This collar grips the driven shaft at the end of a rigid motor coupling. Datum: the front face of the ring that it is screwed to; plus runs toward the driven machine.
- Ring: 53 outside, recess 27 across and 2.2 deep for centring
- Three M5 screws on a 36 circle at 0°, 120° and 240°, tightened from the machine's side; heads must not stand out
- Two 4 mm dowels on the same circle at 30° and 210°, standing out 6
- Driven shaft: 22 across, its end at −1; square-ended key 6 x 6, seated 3.5 deep and running to the shaft's end, at 60°
- 23.3 N m peak either way, 343 N along the shaft, which must not creep out
- Coolant spray, 3000 rpm; 20,000 a year

Torque comes in through the dowels and leaves through the key; the set screws only stop creep. The collar is turned from 6061-T6 bar, then broached, counterbored and reamed.

It is 13 mm thick. The counterbores leave a 6 mm floor, on which a spring washer and an M5 head end at 12.6, just below the face. A pilot, 26.96 across and 2 long, centres it in the ring.

The driven shaft's key reaches 1 mm into the ring's recess, whose wall is 13.5 from the axis, and its top corners lie at 13.8. In a plain recess they would run 0.3 into the wall. Since the key has to run to the shaft's end, the ring makes way for it: its designer is asked for a pocket at 60°, sunk 2 mm deep from the front face with an 8 mm end mill, 11.5 from the axis. That clears the key's corners by 0.4 and its end by 1. The collar's keyway runs on through the pilot, so that the key can pass.

Three M8 set screws at 60°, 180° and 300° lie midway between the M5 screws. The first bears on the key and the others on the shaft. Its hole is wider than the keyway and opens 5.3 mm of each flank. Of the 13 mm that the key has in the collar, not counting the pilot, 7.7 remain, and 2118 N on 7.7 × 2.5 mm is 110 MPa. The alloy stands more than twice that, but this is the collar's most loaded place.

CAD program (build123d, mm):

```python
"""Coupling collar."""

import math
from build123d import *

LEAD_IN = 0.5
SLIP = 0.04  # play of spigots and pilots, off the male part
DOWEL_PLAY = 0.03
CLEAR = {3: 3.4, 4: 4.5, 5: 5.5, 6: 6.6, 8: 9}
SHAFT_D = 22
KEY = (6, 6, 25)
COUPLING_D = 53
COUPLING_COLLAR_T = 13
COUPLING_PCD = 36
COUPLING_PILOT = 27
COUPLING_PILOT_L = 2
COUPLING_SINK = 9.5
SET_ANGLES = (60, 180, 300)
COUPLING_ANGLES = (0, 120, 240)
SET_MOUTH = 10
COLLAR_SCREW_SEAT = 6
HUB_KEYWAY = 2.8
DOWEL_D = 4
DOWEL_ANGLES = (30, 210)
DOWEL_FREE = DOWEL_D + DOWEL_PLAY


def polar(r, angle):
    return r * math.cos(math.radians(angle)), r * math.sin(math.radians(angle))


def on_circle(pcd, angles):
    return [polar(pcd / 2, a) for a in angles]


def outline(points, plane=Plane.XY):
    """A closed sketch through (x, y) or (x, y, corner radius)."""
    with BuildSketch(plane) as shape:
        with BuildLine():
            Polyline([p[:2] for p in points], close=True)
        make_face()
        for radius in sorted({p[2] for p in points if len(p) > 2}):
            corners = [p[:2] for p in points if p[2:] == (radius,)]
            fillet([v for v in shape.vertices() if any(math.dist((v.X, v.Y), c) < 1e-5 for c in corners)], radius)
    return shape.sketch


def half_section(points):
    """The half section of a round piece through (diameter, z) or (diameter, z, corner radius)."""
    return outline([(p[0] / 2, *p[1:]) for p in points], Plane.XZ)


COUPLING_HOLES, DOWEL_HOLES = on_circle(COUPLING_PCD, COUPLING_ANGLES), on_circle(COUPLING_PCD, DOWEL_ANGLES)
COLLAR_OUTSIDE = [(COUPLING_PILOT - SLIP - 2 * LEAD_IN, -COUPLING_PILOT_L), (COUPLING_PILOT - SLIP, LEAD_IN - COUPLING_PILOT_L), (COUPLING_PILOT - SLIP, 0),
                  (COUPLING_D - 2 * LEAD_IN, 0), (COUPLING_D, LEAD_IN), (COUPLING_D, COUPLING_COLLAR_T - 1), (COUPLING_D - 2, COUPLING_COLLAR_T)]
COLLAR_INSIDE = [(SHAFT_D + 2 * LEAD_IN, COUPLING_COLLAR_T), (SHAFT_D, COUPLING_COLLAR_T - LEAD_IN), (SHAFT_D, -COUPLING_PILOT_L)]


def set_screw_places(sinks=(0, 0, 0)):
    return [Plane((*polar(COUPLING_D / 2 - sink, a), COUPLING_COLLAR_T / 2), z_dir=(*polar(1, a), 0)).location for a, sink in zip(SET_ANGLES, sinks)]


with BuildPart() as collar:
    revolve(half_section([*COLLAR_OUTSIDE, *COLLAR_INSIDE]), Axis.Z)
    with Locations(Plane.XY.offset(COUPLING_COLLAR_T)), Locations(COUPLING_HOLES):
        CounterBoreHole(CLEAR[5] / 2, COUPLING_SINK / 2, COUPLING_COLLAR_T - COLLAR_SCREW_SEAT)
    with Locations(DOWEL_HOLES):
        Hole(DOWEL_FREE / 2)
    with BuildSketch(Plane.XY.offset(COUPLING_COLLAR_T)):  # keyway DIN 6885 for the driven shaft
        Rectangle(SHAFT_D / 2 + HUB_KEYWAY, KEY[0], rotation=SET_ANGLES[0], align=(Align.MIN, Align.CENTER))
    extrude(amount=-COUPLING_COLLAR_T - COUPLING_PILOT_L, mode=Mode.SUBTRACT)
    with Locations(set_screw_places()):
        CounterSinkHole(8 / 2, SET_MOUTH / 2, COUPLING_D / 2 - 5, counter_sink_angle=90)  # M8

result = collar.part
```
